A depth camera looks out through the belly of a serving robot, and this part holds it from behind. The camera is a block 90 mm wide, 25 mm high and 25 mm deep, weighs 75 g, and has two M3 threads 45 mm apart in its back, with the USB plug in the middle between them. It must look squarely through a slot, 80 × 16 mm, in a flat steel cross-bar 3 mm thick and 26 mm high. The bar has M3 threads 59 mm to each side of the slot's centre. Fitters and repairers reach it only from the rear; 100 are made a year.

A top hat of 2 mm aluminium suits a part that must bridge the camera and be screwed on from one side. It is laser cut and bent four times. Its two feet lie on the cross-bar with holes 118 mm apart, and its crown carries the camera by the two threads in its back. All four screws then face the rear.

Inside it measures 96 × 26 mm. That leaves 3 mm at each end of the camera and 1 mm between its front and the bar, so the screws pull the camera against the crown and never press its lenses on steel. A 14 mm hole in the crown passes the USB plug. The strap is 26 mm high, like the bar. At 75 g strength is no question; 2 mm keeps the feet flat and the view steady.

CAD program (build123d, mm):

```python
"""Camera strap."""

from build123d import *

SIDES = (-1, 1)  # the robot's right, then its left
CLEAR = {3: 3.4, 4: 4.5, 5: 5.5, 6: 6.6, 8: 9}
THIN = 2
BRACKET_H = 26
CAMERA = (90, 25, 25)
CAMERA_SCREW_X = 22.5
STRAP_SCREW_X = 59


def shifted(points, by):
    """An open polyline moved to its left."""
    ways = [(Vector(b) - Vector(a)).normalized() for a, b in zip(points, points[1:])]
    lefts = [Vector(-w.Y, w.X) for w in (ways[0], *ways, ways[-1])]
    return [tuple(Vector(p) + (a + b) * (by / (1 + a.dot(b))))[:2] for p, a, b in zip(points, lefts, lefts[1:])]


def outline(points):
    """A face through corners (x, y) or (x, y, radius)."""
    face = Face(Wire.make_polygon([(x, y, 0) for x, y, *_ in points]))
    for x, y, *radius in points:
        if radius and radius[0]:
            face = face.fillet_2d(radius[0], [face.vertices().sort_by_distance((x, y, 0))[0]])
    return face if face.normal_at().Z > 0 else -face


def strip(points, thickness, radii=None):
    """The section of a bent sheet: one face runs through the points, the metal lies to their left. Inside radius: one thickness."""
    turns = [(Vector(b) - Vector(a)).cross(Vector(c) - Vector(b)).Z > 0 for a, b, c in zip(points, points[1:], points[2:])]
    radii = radii or [thickness] * len(turns)
    near = [0, *(r + thickness * left for r, left in zip(radii, turns)), 0]
    far = [0, *(r + thickness * (not left) for r, left in zip(radii, turns)), 0]
    return outline([(*p, r) for p, r in zip(points, near)] + [(*p, r) for p, r in zip(shifted(points, thickness), far)][::-1])


def cut_holes(points, d, plane=Plane.XY):
    for x, y in points:
        add(Solid.make_cylinder(d / 2, 24, Plane(plane.from_local_coords((x, y, -12)), plane.x_dir, plane.z_dir)), mode=Mode.SUBTRACT)


def hat(inside, height, foot, thickness=THIN):
    """The section of a top-hat bracket that stands on y = 0."""
    x = inside / 2
    return strip([(-x - foot, 0), (-x, 0), (-x, height), (x, height), (x, 0), (x + foot, 0)], thickness)


STRAP_H = CAMERA[2] + 1

with BuildPart() as strap:
    extrude(Plane.XZ * hat(CAMERA[0] + 6, STRAP_H, 18), BRACKET_H / 2, both=True)
    cut_holes([(side * STRAP_SCREW_X, 0) for side in SIDES], CLEAR[3])
    cut_holes([(side * CAMERA_SCREW_X, 0) for side in SIDES], CLEAR[3], Plane.XY.offset(STRAP_H))
    cut_holes([(0, 0)], 14, Plane.XY.offset(STRAP_H))  # for the USB plug

result = strap.part
```
